A robot's first axis is stopped by a steel block that slides in a trough. Something has to hold the block down when it is hit.

Datum: the trough's centre, on the rib's top face. The rib is 108 × 348 mm, the trough 56 × 300 and 45 deep. The block is 55 wide, 70 long and 44.5 high, with a round nose of 36 mm standing up from it. It travels 90 mm each way, the last 45 only in a crash. Then 58 kN, plus the block's friction, pushes the nose 73 mm above the trough's floor, while the reaction acts at 22.5 mm.

The turning lug that hits the nose passes 16 mm above the rib. After a crash the parts below are replaced. Damp, floury air; 20 a year.

The two forces act 50.5 mm apart and tip the block with 2.9 kN m. Over its 70 mm length that, with the friction it causes, lifts its rear edge with about 48 kN, half on each side of the slot.

I use a 12 mm plate of S355 with the rib's outline, laser-cut. It leaves 4 mm under the lug, so nothing may stand up: fourteen M10 screws are countersunk flush. They sit in two rows 82 mm apart, over the middle of the rib's 26 mm walls, and 45 mm apart in the central part where the block usually runs. Each side's 24 kN at 18 mm from the screws bends a 90 mm length of plate to about 200 MPa, and to some 330 where two countersunk holes weaken it, against a yield of 355.

The slot is 38 × 230 mm. That gives the nose 1 mm each side and 7 mm beyond its last travel, and leaves 8.5 mm of the block under each lip. Holes are drilled and the plate is painted.

CAD program (CadQuery, mm):

```python
"""Stop cover. Holds the slider down in its trough."""

import cadquery as cq

CLEAR = {3: 3.4, 4: 4.5, 5: 5.5, 6: 6.6, 8: 9, 10: 11, 12: 13.5, 16: 17.5, 20: 22}
SUNK_HEAD = 2.24  # ISO 10642, times the thread
J1_STOP = dict(rib=(108, 348), cover=12, slot=(38, 230), screw=(10, 30), rows=82, screws=(-150, -90, -45, 0, 45, 90, 150))
SLIDER = dict(nose=36)

STOP_SCREWS = [(i * J1_STOP["rows"] / 2, y) for i in (-1, 1) for y in J1_STOP["screws"]]


def stop_cover_blank():
    slot = (
        cq.Workplane("XY")
        .rect(*J1_STOP["slot"])
        .extrude(J1_STOP["cover"])
        .edges("|Z")
        .fillet(SLIDER["nose"] / 2)
    )
    return (
        cq.Workplane("XY")
        .rect(*J1_STOP["rib"])
        .extrude(J1_STOP["cover"])
        .edges("|Z")
        .fillet(12)
        .cut(slot)
    )


thread = J1_STOP["screw"][0]
cover = (
    stop_cover_blank()
    .faces(">Z")
    .workplane(origin=(0, 0, J1_STOP["cover"]))
    .pushPoints(STOP_SCREWS)
    .cskHole(CLEAR[thread], SUNK_HEAD * thread, 90)
)

result = cover
```
